- Holds a small photoelectric sensor above a lane of sleeves. One pattern is to serve three places in the machine.
- Sensor: 35 g, 46 high, clamped by a set screw on a round post through a 12.1 bore. Its underside sits 6, 16 or 30 above the mounting face, depending on the place.
- Mounting: an M6 thread square to the face, 16 deep in an aluminium fence at two places and 15 deep through a plastic strip at the third.
- Must stand upright without shimming and come out by hand for a change of tooling.
- Load: a knock of 20 N at the sensor's top.
- Oil mist possible.
- 90 a year.

The highest sensor ends at 30 + 46 = 76, so one post of 80 mm serves all three places. Its diameter is 12, to suit the clamp.

I turn post and stud in one piece from 303 stainless bar, which cuts freely and needs no coating that the set screw would scratch. The M6 stud is 14 long, short enough for the 15 mm strip. Over its first 2 mm it is relieved to 4.6, so the thread runs out before the shoulder. The 12 mm shoulder then seats flat and sets the post upright.

That neck is the weak section. A knock of 20 N at 76 mm gives 1520 N mm. Over π x 4.6³/32 = 9.6 mm³ that is 159 MPa if the neck carried it alone, which 303 stands. The top edge has a 0.5 chamfer to lead the sensor on.

The model, in CadQuery:

```python
"""Sensor post."""

import cadquery as cq

SENSOR_POST = (12, 80)
SENSOR_STUD = 14
LEAD_IN = 0.5


def turned(*profile):
    """Revolves the (radius, z) corners about Z."""
    return cq.Workplane("XZ").polyline(profile).close().revolve(360, (0, 0), (0, 1))


r, height = SENSOR_POST[0] / 2, SENSOR_POST[1]
post = turned(
    (0, -SENSOR_STUD),
    (2.3, -SENSOR_STUD),
    (3, 0.7 - SENSOR_STUD),
    (3, -2),
    (2.3, -2),
    (2.3, 0),
    (r, 0),
    (r, height - LEAD_IN),
    (r - LEAD_IN, height),
    (0, height),
)  # M6

result = post
```
